The middle of a fan wheel shows three rivet heads and needs a cover, which also carries a round 72 mm adhesive label. It should go on by hand in one push.

Datum is the front face of the wheel's sunk floor, flat to 81 mm across, with a rim that rises 8 mm round it. The sheet is 1.2 mm thick. It has three slots at 60, 180 and 300°, each 3 mm radially by 7.5 mm, centred at radius 27.5. The rivet heads are at radius 17.5 and stand 1.8 mm up. Behind the sheet is a hub flange of 22.5 mm radius.

The wheel turns at 1,550 rpm in greasy air of up to 40 °C. We build 20,000 fans a year.

An ABS moulding can carry its own snap hooks, so it needs no screws. It is a shallow cup 80 mm across, which just fits the flat floor, and 9 mm high, so its top stands clear of the rim. The wall is 1.6 mm throughout.

Three hooks, 6 mm wide and 1 mm thick, pass the slots. Their 0.6 mm barbs face outward, so the wheel's spin presses them further into their catch. They root at the cup's top, 8.8 mm from the barb, which keeps the strain on entry to 1.5 × 1 × 0.6 / 8.8² = 1.2 %. The barbs sit 1.4 mm below the rim, 0.2 more than the sheet.

A window above each barb lets the mould form it without a slide. The windows end within radius 32, so the label hides them.

The part in FreeCAD (millimetres):

```python
"""Cap."""

import math

import FreeCAD as App
import Part
from FreeCAD import Vector

IMPELLER_T = 1.2
CAP_D = 80
CAP_H = 9
CAP_WALL = 1.6
HOOKS, HOOK_R, HOOK_W, HOOK_T, HOOK_L, BARB, HOOK_ANGLE = 3, 29, 6, 1, 4.5, 0.6, 60
SLOT_L = 7.5
WINDOW_W = 2.5
LEAD_IN = 2.8
CATCH, DRAFT = IMPELLER_T + 0.2, 1


def tan(degrees):
    return math.tan(math.radians(degrees))


def spread(z):
    """Growth per side at height z, from the nominal size at the catch."""
    return (z + CATCH) * tan(DRAFT)


def around(part):
    return [
        part.rotated(Vector(0, 0, 0), Vector(0, 0, 1), HOOK_ANGLE + i * 360 / HOOKS)
        for i in range(HOOKS)
    ]


def polygon(points):
    return Part.makePolygon(points + points[:1])


def cap_body():
    cone = Part.makeCone(CAP_D / 2, CAP_D / 2 - CAP_H * tan(DRAFT), CAP_H)
    top = max(cone.Faces, key=lambda face: face.CenterOfMass.z)
    return cone.makeFillet(1.5 * CAP_WALL, top.Edges)


def hook_windows():
    """Open from the barbs up through the top, where the label covers them."""
    def outline(z):
        x = HOOK_R + WINDOW_W / 2
        dx, dy = WINDOW_W / 2 + spread(z), SLOT_L / 2 + spread(z)
        return polygon([
            Vector(x - dx, -dy, z),
            Vector(x + dx, -dy, z),
            Vector(x + dx, dy, z),
            Vector(x - dx, dy, z),
        ])

    window = Part.makeLoft([outline(-CATCH), outline(CAP_H)], True, True)
    return around(window)


def hook():
    top, tip = CAP_H - CAP_WALL, -HOOK_L
    inside, outside = HOOK_R - HOOK_T, HOOK_R + BARB
    side = Part.Face(polygon([
        Vector(inside - spread(tip), -HOOK_W, tip),
        Vector(outside + spread(tip) - 1.5 * BARB, -HOOK_W, tip),
        Vector(outside + spread(tip + LEAD_IN), -HOOK_W, tip + LEAD_IN),
        Vector(outside + spread(top), -HOOK_W, top),
        Vector(inside - spread(top), -HOOK_W, top),
    ])).extrude(Vector(0, 2 * HOOK_W, 0))
    front = Part.Face(polygon([
        Vector(0, -HOOK_W / 2 - spread(tip), tip),
        Vector(0, HOOK_W / 2 + spread(tip), tip),
        Vector(0, HOOK_W / 2 + spread(top), top),
        Vector(0, -HOOK_W / 2 - spread(top), top),
    ])).extrude(Vector(2 * HOOK_R, 0, 0))
    return side.common(front)


cap = cap_body()
bottom = min(cap.Faces, key=lambda face: face.CenterOfMass.z)
cap = cap.makeThickness([bottom], -CAP_WALL, 1e-4)
cap = cap.fuse(around(hook()))
# Roots of the hooks, on the underside of the top
roots = [
    edge for edge in cap.Edges
    if isinstance(edge.Curve, Part.Line)
    and abs(edge.CenterOfMass.z - (CAP_H - CAP_WALL)) < 1e-3
]
cap = cap.makeFillet(CAP_WALL / 4, roots)
cap = cap.cut(hook_windows())

result = cap
Part.show(result)
```
